- Closes the underside of a long box foot under a heavy welding positioner. Eight a year.
- Datum: the foot's toe. The foot is 3,820 mm long.
- Neighbours: two upright side plates, 31.75 mm thick and 444.5 mm high, 165.1 mm apart. A flat of 165.1 x 25.4 mm closes the top, flush with them.
- Three floor pads, 305 x 420 mm, lie below, centred 190, 1,810 and 3,730 mm from the toe.
- Two 1 1/4 in anchor bolts come up 50 mm from the toe, 42 mm each side of the middle. The toe is open above them.
- Worst load: 689 kN m of bending at the front post, 1,654 mm from the toe, which stretches the underside.
- Stands on a shop floor among grit and spatter.

The sole is the tension flange of the foot. The side plates alone would have 2.09 million mm³, so 689 kN m would put 330 MPa into them. With a 25.4 mm flat at top and bottom the section rises to 3.75 million mm³ and the stress falls to 184 MPa, which suits S355 with its yield near 345 MPa.

The width between the plates, 165.1 mm, is 6 1/2 in, so the piece is sawn from flat bar to 3,820 mm. One length needs no butt weld in the flange that is pulled hardest. It is welded to both side plates and to the pads.

Two 35 mm holes, 84 mm apart and 50 mm from the front end, pass the anchor bolts with about 3 mm of play for their position in the floor. They lie ahead of the front pad's middle, where the foot hardly bends, so they cost no useful strength. There are no other holes.

The part in CadQuery (millimetres):

```python
"""Foot sole."""

import cadquery as cq

IN = 25.4
T25 = 25.4
T32 = 31.75
SIDES = (1, -1)
FOOT_W = 9 * IN
FOOT_GAP = FOOT_W - 2 * T32
TOE_Y = -260
HEEL_Y = 3560
PAD_YS = (-70, 1550, 3470)
ANCHOR_D, ANCHOR_X, ANCHOR_Y = 35, 42, 140  # for 1 1/4 in anchor bolts

result = (
    cq.Workplane("XY")
    .box(FOOT_GAP, HEEL_Y - TOE_Y, T25, centered=(True, False, False))
    .faces(">Z")
    .workplane(origin=(0, 0, 0))
    .pushPoints([(s * ANCHOR_X, PAD_YS[0] - ANCHOR_Y - TOE_Y) for s in SIDES])
    .hole(ANCHOR_D)
)
```
